Please draw the upper half of a pool robot's battery housing. It must stay dry at 2.5 m for good, and won't be opened again.

z = 0 is the underside of the base; x and y start at its centre. The base is 274 x 75 mm with 4 mm corners and 3 mm thick. It has a 0.3 mm welding ridge about 1 mm inside its edge, and a lip, 268.9 x 69.9 mm outside and 3 mm high. Fourteen cells, 65 mm long, lie along y at 19 mm pitch, their tops at z 22.2. They must not rattle. A protection board, 110 x 36 x 4.5 mm, goes above them.

The pump's suction chamber closes against this part: its walls end at z 31.15 between x ±43, and at y -37.65 in front. A 5 mm lead and an M12 relief valve with a 17 mm head, which opens at 0.5 bar, leave upward, outside that strip. A failing cell must not set the housing alight. 20,000 a year.

The case is moulded in flame-retardant PC-ABS, which welds well to a base of the same material. Its rim stands on the base's ridge and sinks 0.3 mm as that melts. The walls are 2.4 mm and fit over the lip with 0.15 mm a side.

The top stands at z 31 before the weld and 30.7 after it, which leaves a 0.45 mm gap under the pump chamber's walls. The roof is 3 mm thick and spans 70 mm. At 2.5 m, as a simple strip, it sees 0.0245 x 70² / 8 x 6 / 3² = 10 MPa, which PC-ABS bears easily. When a cell fails, the valve opens only at 0.5 bar, and the roof first sees 0.05 x 70² / 8 x 6 / 3² = 20 MPa from inside. PC-ABS bears that too: it yields at about 50 MPa when cool.

Two ribs under the roof, at y ±24, press 3 mm foam pads onto the cells, with 1.2 mm of squeeze once welded. The 46 mm between the ribs takes the protection board, bonded to the roof. Once welded, the board hangs only 1.0 mm above the cells, and at 2.5 m the roof, as the same simple strip with a modulus of 2300 MPa, sags 5 x 0.0245 x 70⁴ / (384 x 2300 x 3³ / 12) = 1.5 mm. The walls and the board stiffen it, but the gap isn't sure to last, and a board that rubs through the cells' sleeves can short them. So a 0.25 mm glass-epoxy sheet, 110 x 36 mm, is bonded to the board's underside before the board goes into the case. Two notches in its edges let wires from the cells reach the board, over the gaps between cells. The sheet leaves 0.75 mm; if the roof sags further, the sheet rests on the cells and keeps the board off them. Holding back the other 0.75 mm puts about 48 x 2300 x 3³ / 12 x 0.75 / 70³ x 19 = 10 N on each cell, which its steel can bears easily.

At x 58 the lead passes a cup that is filled with resin. At x -80 a 12.3 mm hole in a raised pad takes the valve. Both lie clear of the suction strip. The weld is to be leak-tested on every unit. Whether a failing cell sets the housing alight is still open: a flame-retardant grade is rated against a small burner, not a cell's jet, and the cells' ends lie 2.5 mm from the walls. Before release, a cell must be driven to failure in a welded battery.

CAD program (build123d, mm):

```python
"""Battery case. It stands on the base's ridge, as before the weld. Its ribs press two foam pads on the cells; a valve in its roof lets a failing cell's gas out."""

import math
from build123d import *

WALL = 3
DRAFT = 1.0
LEAST_DRAFT = 0.6
SIDES = (1, -1)  # the two ribs, toward +y and -y
CELL_D = 18.4
BATTERY_W = 274
BATTERY_L = 75
BATTERY_H = 31
PAD_Y = 24
PAD_T = 3
PAD_SQUEEZE = 0.9
WELD_SINK = 0.3
BATTERY_LEAD_X = 58
BATTERY_VENT_X = -80
THICK = 5
RESIN_DEPTH = 7
CUT = Mode.SUBTRACT
UP, DOWN = (0, 0, 1), (0, 0, -1)


def slope(angle):
    return math.tan(math.radians(angle))


def level(z):
    return Plane.XY.offset(z)


def outline(points, plane=Plane.XY):
    """A closed sketch that faces along its plane. A point's third number rounds that corner."""
    face = Face(Wire.make_polygon([(p[0], p[1], 0) for p in points]))
    for x, y, radius in (p for p in points if len(p) == 3):
        face = face.fillet_2d(radius, [face.vertices().sort_by_distance((x, y, 0))[0]])
    return plane * (face if face.normal_at().Z > 0 else -face)


def oblong(width, length, radius=0, plane=Plane.XY, at=(0, 0)):
    corners = [(at[0] + a * width / 2, at[1] + b * length / 2) for a, b in ((-1, -1), (1, -1), (1, 1), (-1, 1))]
    return outline([(*corner, radius) for corner in corners] if radius else corners, plane)


def drafted(face, length, draft=DRAFT):
    """A sketch drawn out along its normal (against it, for a negative length), narrowing by the draft."""
    normal = face.normal_at() * math.copysign(1, length)
    plane = Plane(face.center(), z_dir=normal)
    flat = plane.to_local_coords(face if length > 0 else -face)
    flat = Face(flat.outer_wire())
    flat = flat if flat.normal_at().Z > 0 else -flat
    return plane * Solid.extrude_taper(flat, (0, 0, abs(length)), draft)


def peg(at, way, length, diameter, draft=0.0):
    """A boss or a core pin: it narrows along its way by the draft."""
    plane, tip = Plane(at, z_dir=way), diameter / 2 - length * slope(draft)
    return Solid.make_cone(diameter / 2, tip, length, plane) if draft else Solid.make_cylinder(diameter / 2, length, plane)


def lead_cup(lead):
    """Where a lead leaves a dry room: its boss, and the cup with the hole in its floor, which is z = 0. The resin seals the lead and takes its pull."""
    bore = lead + 6
    return peg((0, 0, 0), UP, RESIN_DEPTH, bore + 4.4, DRAFT), [peg((0, 0, 0), UP, RESIN_DEPTH, bore, -DRAFT), peg((0, 0, 0), DOWN, WALL, lead + 0.2)]


CELL_Z = WALL + 0.8 + CELL_D / 2
PAD_Z = CELL_Z + CELL_D / 2 - PAD_SQUEEZE
BATTERY_CUP = Pos(BATTERY_LEAD_X, 0, BATTERY_H - 1.5)

rim, roof = WALL + WELD_SINK, BATTERY_H - WALL
boss, holes = lead_cup(THICK)
with BuildPart() as case:
    add(drafted(oblong(BATTERY_W, BATTERY_L, 4, level(rim)), BATTERY_H - rim, LEAST_DRAFT))
    add([BATTERY_CUP * boss, peg((BATTERY_VENT_X, 0, BATTERY_H), UP, 1, 19, DRAFT)])
    ribs = [drafted(oblong(BATTERY_W, 2, 0, level(roof), (0, way * PAD_Y)), PAD_Z + PAD_T - roof) for way in SIDES]  # the protection board goes between them, with a glass-epoxy sheet under it
    add(drafted(oblong(BATTERY_W - 4.8, BATTERY_L - 4.8, 1.6, level(rim)), roof - rim, LEAST_DRAFT).cut(*ribs), mode=CUT)
    add([*(BATTERY_CUP * hole for hole in holes), peg((BATTERY_VENT_X, 0, roof), UP, WALL + 1, 12.3)], mode=CUT)

result = case.part
```
